Both legs of a walking assist hang on one spindle and swing sideways on it. 30 are needed a year.

All lengths run rearward from the front face of the yoke that holds it:
- The yoke's cheeks lie at 0 to 9.5 mm and 51.5 to 56.5 mm, with 10 mm bores.
- Four plain bushes, bore 10.04 mm and 8 mm long, sit between them, centred at 14.6, 23.7, 37.3 and 46.4 mm. The first and third belong to the left leg.
- Worst load from a single leg: the right one, 3,550 N up at 23.7 mm and 3,080 N down at 46.4 mm.
- Slow swinging through 35°, without further grease.
- It goes in from the rear and must come out again for service.
- Room: 3.3 mm in front of the yoke, 17.5 mm across; 1.9 mm behind it, 15 mm across.

Taken between the cheeks' middles, the right leg's load bends the spindle with about 32 N m at 23.7 mm. On a 10 mm round that is 32,400 / 98 = 330 MPa. Soft steel would be near its limit and would wear under the bushes, so I use 42CrMo4, turned with stock, hardened to 48 HRC and ground.

The ground diameter is 9.98 mm. It slides into the yoke's 10 mm bores by hand and leaves 0.06 mm in the bushes.

To get it in and out from the rear, it has a flat head there, 14 mm across and 1.5 mm high, which fits the shallow room. In front, a groove 8 mm in diameter and 1.1 mm wide takes a standard E-clip, 1 mm thick. The groove starts 0.1 mm in front of the yoke, which makes 0.2 mm of end play. The tip ends 3 mm in front of the yoke, and its chamfer leads it through four bushes. The groove lies outside the cheeks, where nothing bends it.

The model, in build123d:

```python
"""Spindle. Hardened and ground; headed at the rear, with a groove for an E-clip in front of the yoke.
z = 0 is the yoke's rear face, under the head, and Z runs forward.
With stock = 0 it has its finished size; for turning, stock is what grinding will take off the radius."""

import math
from build123d import *

CLIP_GROOVE = (8, 1.1, 0.1)  # DIN 6799 8: diameter, width, and the gap from the yoke to the groove
SPINDLE_D = 10
SPINDLE_HEAD = (14, 1.5)
YOKE_FRONT = 123.5
YOKE_BACK = 180


def polar(r, angle, about=(0, 0)):
    return about[0] + r * math.cos(math.radians(angle)), about[1] + r * math.sin(math.radians(angle))


def slope(line):
    return math.degrees(math.atan2(line[1][1] - line[0][1], line[1][0] - line[0][0]))


def closed(spans):
    """A face from (start, middle, end) arcs or single points, joined by straight lines."""
    edges = []
    for span, following in zip(spans, spans[1:] + spans[:1]):
        if len(span) == 3:
            edges.append(Edge.make_three_point_arc(*span))
        if math.dist(span[-1], following[0]) > 1e-6:
            edges.append(Edge.make_line(span[-1], following[0]))
    face = Face(Wire(edges))
    return Sketch([face if face.normal_at().Z > 0 else -face])


def cornered(points):
    """A polygon (x, y, r) with each corner rounded by its r."""
    spans = []
    for a, p, b in zip(points[-1:] + points, points, points[1:] + points[:1]):
        r, come, go = (*p, 0)[2], slope((a, p)), slope((p, b))
        turn = (go - come + 180) % 360 - 180
        side = math.copysign(90, turn)
        centre = polar(r, come + side, polar(-r * math.tan(math.radians(abs(turn) / 2)), come, p))
        spans.append([polar(r, come - side + turn * f, centre) for f in (0, 0.5, 1)] if r else [p[:2]])
    return closed(spans)


def turned(profile, mode=Mode.ADD):
    """Revolves a half section (r, z) about Z."""
    return revolve(Plane.XZ * cornered(profile), Axis.Z, mode=mode)


stock = 0

r, length, (root, width, play), (head, high) = SPINDLE_D / 2 - 0.01 + stock, YOKE_BACK - YOKE_FRONT, CLIP_GROOVE, SPINDLE_HEAD
with BuildPart() as spindle:
    turned([(0, -high), (head / 2 - 0.3, -high), (head / 2, 0.3 - high), (head / 2, 0), (r, 0), (r, length + play), (root / 2, length + play), (root / 2, length + play + width), (r, length + play + width),
            (r, length + 2.5 - stock), (r - 0.5 - stock, length + 3), (0, length + 3)])

result = spindle.part
```
